Design a joist for the top of a round, welded platform deck. Left and right versions are needed in equal numbers, 72 a year together.

- Datum: where the joist's centreline meets the side of a main beam, whose face is 30° off square to it. The joist is welded on there.
- Its far end is welded to the inside of the rim, 1,738.5 mm from the datum and about 12° off square.
- The main beam and the other joists are 100 mm high, the rim 110 mm, all level underneath.
- Ties, 30 mm square, are welded to both sides at 300, 650, 1,040 and 1,440 mm, their middles 70 mm above the joist's underside.
- Posts stand underneath at 310 and 840 mm, and a strut at 1,537 mm.
- A payload pad, 10 mm thick with an M12 thread through it, is welded on top at 900 mm. Payload screws may come out below the pad.
- Load on the pad: 3 kN at rest, 3.9 kN in motion.

I'd like one piece for both hands, and a box section allows it: turned upside down, its two mitres fit the other side of the deck. Every hole must then look the same from above and below.

The load is light. Even without the middle post, 3.9 kN between the first post and the strut makes 1.2 kN m. A 50 × 100 × 5 mm tube in S355, with about 26 cm³ left at the pad's screw hole, sees 45 MPa. A thicker wall would only add mass.

One end is sawn at 30° for the main beam, the other at 12° for the rim. Under the pad a 13.5 mm hole goes right through both walls, so a long payload screw finds room whichever way up the joist lies. Two 12 mm vents cross the tube near the pad, one high and one low, so turning it over changes nothing there either. After sawing, it only has to be drilled before it goes to the welder.

The part in CadQuery (millimetres):

```python
"""Long joist."""

from math import atan, cos, degrees, radians, sin, sqrt, tan
import cadquery as cq

SIDES = (-1, 1)
CLEARANCE = {6: 6.6, 8: 9, 10: 11, 12: 13.5, 16: 17.5, 20: 22}

DECK_R, RIM_W = 2440, 50
CHORD_W, CHORD_H, CHORD_WALL, CHORD_R = 50, 100, 5, 8
LONG_JOIST_Y, MAIN_AT = 490, 250
JOIST_VENT_D, JOIST_VENT_AT, JOIST_VENT_Z = 12, 1445, 34  # low and high, so that a joist can be turned over for the other side
JOIST_MOUNTS = [1500]
HALF = CHORD_W / 2
RIM_CHORD = DECK_R - RIM_W - 0.25  # a straight cut stands this far out in the rolled rim

# The joist runs along X from the main beam, at 60 degrees, to the rim
start_x = (MAIN_AT + HALF + LONG_JOIST_Y * cos(radians(60))) / sin(radians(60))
end_x = sqrt(RIM_CHORD ** 2 - LONG_JOIST_Y ** 2)
length = end_x - start_x
start_mitre = 30
end_mitre = -round(degrees(atan(LONG_JOIST_Y / end_x)), 3)


def bar(w, h, r):
    """Rounded bar along X, with spare length at both ends."""
    spare = 3 * CHORD_H
    return (
        cq.Workplane("YZ", origin=(-spare, 0, 0))
        .rect(w, h)
        .extrude(length + 2 * spare)
        .edges("|X")
        .fillet(r)
    )


tube = bar(CHORD_W, CHORD_H, CHORD_R).cut(
    bar(CHORD_W - 2 * CHORD_WALL, CHORD_H - 2 * CHORD_WALL, CHORD_R - CHORD_WALL)
)

# Mitred ends
y = CHORD_W
start_dx = y * tan(radians(start_mitre))
end_dx = y * tan(radians(end_mitre))
between_cuts = (
    cq.Workplane("XY")
    .polyline([(-start_dx, -y), (length - end_dx, -y), (length + end_dx, y), (start_dx, y)])
    .close()
    .extrude(CHORD_H, both=True)
)

mounts = (
    cq.Workplane("XY")
    .pushPoints([(x - start_x, 0) for x in JOIST_MOUNTS])
    .circle(CLEARANCE[12] / 2)
    .extrude(CHORD_H, both=True)
)
vents = (
    cq.Workplane("XZ")
    .pushPoints([(JOIST_VENT_AT - start_x, s * JOIST_VENT_Z) for s in SIDES])
    .circle(JOIST_VENT_D / 2)
    .extrude(CHORD_W, both=True)
)

result = tube.intersect(between_cuts).cut(mounts).cut(vents)
```
